- This part holds the stator and both bearings of a drone's outrunner motor.
- Datum: mounting face at z = 0, motor axis upright.
- Mount below: recess 30.4 mm wide, 1.7 mm deep; four M4 screws from below on a 50 mm circle, reaching 6 mm in.
- Bearings 12 x 24 x 6 mm: the lower at z = -1 to 5, free to slide on a wave washer in the recess; the upper at z = 24.2 to 30.2, bonded.
- Stator: 32 mm bore, bonded, z = 9.5 to 27.5. Its windings reach down to z = 7 outside a 26 mm radius.
- Rotor's underside: z = 32. Its 15.5 mm neck reaches the upper bearing.
- Three leads leave through a plug for a 12 mm hole, 27 mm off the axis, midway between two of the screws.
- Loads: 118 N of lift through the upper bearing, 4.5 N m of torque.
- Outdoors. Yearly need: 4,000.

The air gap depends on bearings and stator sharing one axis, so this is a turned part in 6061-T6. The stator seat comes first; then pilot, mounting face and bearing bore are cut in one chucking.

One 24.02 mm bore serves both bearings and is open below, so the lower one can float. At the top a lip, 21 mm inside and 1.2 mm thick, stops the upper outer ring. Lift pushes against it, so the glue isn't the only hold; 118 N shears the lip at about 1.3 MPa.

The stator sits on a 31.95 mm spigot against a 36 mm shoulder, with 4 mm of wall round the bearings. The spigot ends at z = 31.4, 0.6 mm under the rotor.

The flange is 70 mm wide and 6 mm thick. That gives the M4 threads their full 6 mm, and clears the windings by 1 mm. The torque is only 45 N on each screw.

CAD program (OpenSCAD, mm):

```openscad
// Motor base. The mounting face, the brief's z = 0, lies at z = 9 (POD_TOP) here.

$fn = 180;

LEAD_IN = 0.6;
POD_TOP = 9;
BASE_D = 70;
BASE_T = 6;
BASE_PILOT = 30;
BASE_PILOT_L = 1.5;
BASE_STEP_D = 36;
BASE_SCREW_R = 25;
PHASE_HOLE_X = 27;
PHASE_HOLE_D = 12;
STATOR_BORE = 32;
STATOR_Z = 18.5;
BEARING_D = 24;
BEARING_W = 6;
BEARING_Z = [8, 33.2];
BASE_TOP = 40.4;
BASE_LIP_D = 21;
eps = 0.1;

BASE_END = POD_TOP - BASE_PILOT_L;
BASE_SEAT_TOP = BEARING_Z[1] + BEARING_W;
SEAT_D = BEARING_D + 0.02;
GLUE_PLAY = 0.05;

// (radius, z) points
BASE_OUTSIDE = [
    [BASE_D / 2, POD_TOP + BASE_T],
    [BASE_STEP_D / 2, POD_TOP + BASE_T],
    [BASE_STEP_D / 2, STATOR_Z],
    [(STATOR_BORE - GLUE_PLAY) / 2, STATOR_Z],
    [(STATOR_BORE - GLUE_PLAY) / 2, BASE_TOP - LEAD_IN],
    [(STATOR_BORE - GLUE_PLAY) / 2 - LEAD_IN, BASE_TOP]
];
BASE_UNDERSIDE = [
    [BASE_PILOT / 2 - 0.4, BASE_END],
    [BASE_PILOT / 2, BASE_END + 0.4],
    [BASE_PILOT / 2, POD_TOP],
    [BASE_D / 2, POD_TOP]
];
BASE_BORE = [
    [BASE_LIP_D / 2, BASE_TOP],
    [BASE_LIP_D / 2, BASE_SEAT_TOP],
    [SEAT_D / 2, BASE_SEAT_TOP],
    [SEAT_D / 2, BASE_END + 0.3],
    [SEAT_D / 2 + 0.3, BASE_END]
];

// A hole through the flange.
module flange_hole(d) {
    translate([0, 0, POD_TOP - eps])
        cylinder(d = d, h = BASE_T + 2 * eps);
}

module base() {
    difference() {
        rotate_extrude()
            polygon(concat(BASE_UNDERSIDE, BASE_OUTSIDE, BASE_BORE));
        for (k = [0:3])
            rotate([0, 0, 45 + 90 * k])
                translate([BASE_SCREW_R, 0, 0])
                    flange_hole(4);  // M4
        translate([PHASE_HOLE_X, 0, 0])
            flange_hole(PHASE_HOLE_D);
    }
}

base();
```
